Waste liquid from cell culture is sucked into this vessel, which stands in the well of a benchtop aspirator. Heights count from its underside.

- It holds 2 litres, with the level readable from the front in steps of 200 ml.
- The inside is evacuated to 0.85 bar below the room, with people working beside it. If it breaks, the pieces must stay together.
- The well is round, 141 mm across at its floor and wider above.
- The lip lies at 250 mm, where the hoses are laid to meet the cap.
- A screw ring with an 80 mm thread, 5 mm pitch and three starts presses a flat seal on the lip. The seal is 65.5 mm inside and 76 mm outside. A cap spigot of 65.6 mm enters the neck.
- The waste may be infectious. The vessel is rinsed with water, ethanol or bleach and steamed at 121 °C for 20 minutes.
- We need 2,000 a year.

Borosilicate glass shows the level, bears bleach and ethanol, and survives repeated steaming. It is blown in a mould, annealed, and dipped in a clear coat that holds the splinters.

A round body suits vacuum. With a radius of 68 mm and a 5 mm wall, the hoop stress is 0.085 × 68 / 5 = 1.2 MPa, and it is compression. The flat floor bends, so it is thicker. Taken as a freely supported disc of 9 mm, it sees 1.2 × 0.085 × 63² / 9² = 5 MPa. At 5 mm that would be 16 MPa, too much for glass in tension.

The 136 mm diameter leaves 2.5 mm all round at the well's floor. Inside, the area is π × 63² = 12,470 mm², so 16 mm of height is 200 ml. Nine grooves, 0.3 to 0.4 mm deep, mark 400 to 2,000 ml. The top one is at 170 mm, still on the straight wall. In the well, those below 1,000 ml are hidden until the bottle is lifted.

The neck's bore is 67 mm, which leaves a flat lip under the seal.

The part in OpenSCAD (millimetres):

```openscad
// Bottle.

$fn = 180;

BOTTLE_R = 68;
BOTTLE_H = 250;
GLASS = 5;
GLASS_FLOOR = 9;
NECK_D = 80;
NECK_BORE = 67;
BOTTLE_OUT = [
    [0, 0], [BOTTLE_R, 0, 14], [BOTTLE_R - 0.1, 191, 24], [38.5, 207, 5], [38.5, 211],
    [41, 213], [41, 216], [NECK_D / 2, 217], [NECK_D / 2, BOTTLE_H, 1], [0, BOTTLE_H]
];
BOTTLE_IN = [
    [0, GLASS_FLOOR], [BOTTLE_R - GLASS, GLASS_FLOOR, 10], [BOTTLE_R - GLASS, 188, 19],
    [NECK_BORE / 2, 204, 10], [NECK_BORE / 2, BOTTLE_H + 1], [0, BOTTLE_H + 1]
];
TICKS = [for (k = [0:8]) 170 - 16 * k];  // 2000 ml down to 400 ml
TICK_ARC = 26;
TICK_R = 0.7;
TICK_DEPTH = 0.4;
ARC_STEP = 5;  // degrees per facet of a rounded corner

function xy(c) = [c[0], c[1]];
function unit(v) = v / norm(v);

// Points of the arc of radius r that rounds corner c between p and n.
function arc(p, c, n, r) =
    let (
        u = unit(p - c),
        v = unit(n - c),
        half = acos(u * v) / 2,
        centre = c + unit(u + v) * r / sin(half),
        start = c + u * r / tan(half) - centre,
        a = atan2(start[1], start[0]),
        turn = (180 - 2 * half) * sign(cross(c - p, n - c)),
        steps = ceil(abs(turn) / ARC_STEP)
    )
    [for (i = [0:steps]) centre + r * [cos(a + turn * i / steps), sin(a + turn * i / steps)]];

// A face through corners [x, y] or [x, y, radius].
module rounded(corners) {
    count = len(corners);
    polygon([
        for (i = [0:count - 1])
            let (c = corners[i])
            each len(c) > 2
                ? arc(xy(corners[(i + count - 1) % count]), xy(c), xy(corners[(i + 1) % count]), c[2])
                : [c]
    ]);
}

difference() {
    rotate_extrude()
        difference() {
            rounded(BOTTLE_OUT);
            rounded(BOTTLE_IN);
        }

    // a tick every 200 ml
    rotate_extrude(angle = TICK_ARC)
        for (z = TICKS)
            translate([BOTTLE_R + TICK_R - TICK_DEPTH, z])
                circle(TICK_R, $fn = 32);
}
```
